An M6 rod pulls a knotter back at each tie, and this piece on the rod's thread passes the pull to a round barrel on the knotter; its place on the thread also sets where the knotter stands, and must be adjustable with hand tools. The barrel is 19.05 mm across and 13 mm long, with a 0.5 mm chamfer round its outer end, and the rod goes through a 10 mm cross hole centred 6.1 mm from the barrel's inner end, where a plate rounded to 9 mm radius about the barrel's axis adjoins; the thread ends 24 mm from that axis and must also take a 3 mm locknut. The barrel turns about 7° against the rod and back, and a jam with the motor stalled pulls with at least 26,000 / 23 × 66 / 134 = 557 N, among sap and grit, in 300 machines a year.

The cross hole takes most of the barrel's length: along the line of contact only 1.1 mm is left at one end and 1.4 mm at the other. The washer must reach both. An ordinary M6 nut, 10 mm across flats, would reach just to the hole's edge.

This one is cut from 15.88 mm hexagon bar. After chamfering, its flat face is still 15.2 mm across, so it reaches 7.6 mm from the rod and covers the barrel's far end, 6.9 mm away, however it is turned. It can overlap the plate beside the barrel, since the barrel stands 0.5 mm proud of the plate's rounded edge.

A flat face lets the barrel roll on it as the knotter tilts. The hexagon takes a spanner, and one turn shifts the knotter's setting by 1 mm along the rod. At 5 mm thick it has five turns of thread and leaves room for the locknut. Free-cutting steel suits facing and tapping from bar, and zinc plating protects it from the wet.

The model, in build123d:

```python
"""Stop washer."""

from math import cos, radians, sin, sqrt
from build123d import *

def polar(radius, angle, about=(0, 0)):
    return Vector(about) + Vector(radius * cos(radians(angle)), radius * sin(radians(angle)))


T16 = 15.88
STOP_WASHER_T = 5
UP = (0, 0, 1)
CUT, STANDING, MIDDLE = Mode.SUBTRACT, (Align.CENTER, Align.CENTER, Align.MIN), [(0, 0)]


def at_z(z, p):
    return Vector(Vector(p).X, Vector(p).Y, z)


def seat(point, way):
    """The piece's Z points that way."""
    return Plane(Vector(point), z_dir=way).location


def outline(corners):
    """A polygon; a third number rounds that corner."""
    corners = [tuple(c) for c in corners]
    with BuildSketch() as sketch:
        Polygon(*[c[:2] for c in corners], align=None)
        for c in corners:
            if len(c) > 2 and c[2]:
                fillet(sketch.vertices().sort_by_distance((*c[:2], 0))[0], c[2])
    return sketch.sketch


def hexagon(flats):
    return outline([polar(flats / sqrt(3), 60 * k) for k in range(6)])


def slab(sketch, z0, z1, mode=Mode.ADD, plane=Plane.XY):
    return extrude(plane.offset(z0) * sketch, z1 - z0, dir=plane.z_dir, mode=mode)


def turned(profile, mode=Mode.ADD):
    """Revolves (radius, z) corners about Z."""
    revolve(Plane.XZ * outline(profile), Axis.Z, mode=mode)


def peg(d, length, points, way, mode=Mode.ADD):
    with Locations(*[seat(p, way) for p in points]):
        Cylinder(d / 2, length, align=STANDING, mode=mode)


def drill(d, depth, points, way):
    peg(d, depth, points, way, CUT)


def bore(d, z0, z1, places=MIDDLE):
    drill(d, z1 - z0, [at_z(z0, p) for p in places], UP)


def hex_head(flats, height):
    slab(hexagon(flats), 0, height)
    edge = 0.06 * flats
    turned([(0, 0), (0.48 * flats, 0), (0.58 * flats, edge), (0.58 * flats, height - edge), (0.48 * flats, height), (0, height)], Mode.INTERSECT)


with BuildPart() as piece:
    hex_head(T16, STOP_WASHER_T)
    bore(6, 0, STOP_WASHER_T)

result = piece.part
```
